- What it does: hides the front half of a robot's neck mechanism and turns with it, ±80°, above a fixed collar.
- Datum: the neck's turning axis at the collar's top face; x to the rear, y to the right, z up.
- Inside: a servo 42 mm in diameter lies across the neck, its axis at x −12, z 45, from y −12 to 22.
- Fixing: a bracket face at x −33.5 with two M3 threads at y −15, z 14 and 25.
- A rear half meets it at x 0 and brings two 2.9 mm tapping screws at y ±35, z 35.
- When the head nods fully, an arm inside it comes down to z 77 near x −37, y −22.
- Visible and touched by hand; no other load.
- Quantity: 60 a year.

The servo's front corner sets the neck's size. It lies √(33² + 22²) = 39.7 mm from the axis, so an inner radius of 40.5 mm just clears it, and a 2.5 mm wall makes the neck 86 mm across.

The lower edge floats 1 mm above the collar and flares to 92 mm. The rim slopes from about z 67 in front to 80 at the seam. That leaves some 8 mm under the head's arm and still covers the servo at the sides.

Two screws hold it to the bracket through 3 mm pads, with their heads sunk in wells. At the seam, two 9 mm pillars with 2.3 mm holes take the rear half's screws. Pillars that end level with the edges wouldn't keep the 0.5 mm gap between the halves: a few newtons bend the walls, and the screws would pull the seam shut. So the pillars stand 0.25 mm proud of the edge, to x 0, and the rear half's designer is asked for the same 0.25 mm. The pillars meet there, the edges stay 0.5 mm apart, and paint thickness doesn't matter.

Pads, pillars and wells point inward from a curved wall. Sintered PA12 makes them without tooling, which suits 60 a year, and it takes paint.

The model, in CadQuery:

```python
"""Neck front. Heights count from the robot's hip: the collar's top face is at z 490."""

import cadquery as cq

NECK_AHEAD = 12
WALL = 2.5  # covers
SEAM = 0.5  # between neighbouring covers
CLEAR = 3.4
COVER_GRIP = 3
BOSS_D = 10
WELL_D = 6.6
TAPPING_PILOT = 2.3

NECK_D, NECK_Z, NECK_BEAD, NECK_TOP = 86, 491, (3, 9), (556, 570)  # its height at the throat and the sides
NECK_TIES = (35, 525, 9)  # the screws between its halves: y, height, diameter of their bosses
SERVO_D = 42
NECK_POST_X = -NECK_AHEAD - SERVO_D / 2 - 0.5
NECK_POST_Y = (-18, -12)
NECK_SCREW_Z = (504, 515)

r, (out, high) = NECK_D / 2, NECK_BEAD
neck_screws = [(sum(NECK_POST_Y) / 2, z) for z in NECK_SCREW_Z]
neck_ties = [(s * NECK_TIES[0], NECK_TIES[1]) for s in (-1, 1)]

posts = cq.Workplane("YZ", origin=(NECK_POST_X, 0, 0)).pushPoints(neck_screws)
ties = cq.Workplane("YZ").pushPoints(neck_ties)

# the room inside, with pillars left standing for the screws
room = (
    cq.Workplane("XY", origin=(0, 0, NECK_Z))
    .circle(r - WALL)
    .extrude(NECK_TOP[1] + 10 - NECK_Z)
    .cut(posts.circle(BOSS_D / 2).extrude(-(COVER_GRIP + 30)))
    .cut(ties.circle(NECK_TIES[2] / 2).extrude(r, both=True))
)

sleeve = (
    cq.Workplane("XZ")
    .moveTo(r, NECK_Z + high)
    .lineTo(r, NECK_TOP[1] + 5)
    .lineTo(0, NECK_TOP[1] + 5)
    .lineTo(0, NECK_Z)
    .lineTo(r + out, NECK_Z)
    .radiusArc((r, NECK_Z + high), -high)
    .close()
    .revolve(360, (0, 0, 0), (0, 1, 0))
    .cut(room)
)

# the front half, with its sloping top
back = cq.Workplane("YZ", origin=(-SEAM / 2, 0, 0)).center(0, NECK_Z).rect(4 * r, 8 * r).extrude(2 * r)
top = (
    cq.Workplane("XZ")
    .polyline([
        (-r - 5, NECK_TOP[0]),
        (0, NECK_TOP[1]),
        (0, NECK_TOP[1] + 10),
        (-r - 5, NECK_TOP[1] + 10),
    ])
    .close()
    .extrude(NECK_D, both=True)
)
sleeve = sleeve.cut(back).cut(top)

# the halves' pillars meet at x = 0 and keep the seam open
sleeve = sleeve.union(ties.circle(NECK_TIES[2] / 2).extrude(-SEAM))

# screw holes with wells for the heads, and pilots for the ties
wells = (
    cq.Workplane("YZ", origin=(NECK_POST_X - COVER_GRIP, 0, 0))
    .pushPoints(neck_screws)
    .circle(WELL_D / 2)
    .extrude(-30)
)
result = (
    sleeve
    .cut(wells)
    .cut(posts.circle(CLEAR / 2).extrude(-COVER_GRIP))
    .cut(ties.circle(TAPPING_PILOT / 2).extrude(-8))
)
```
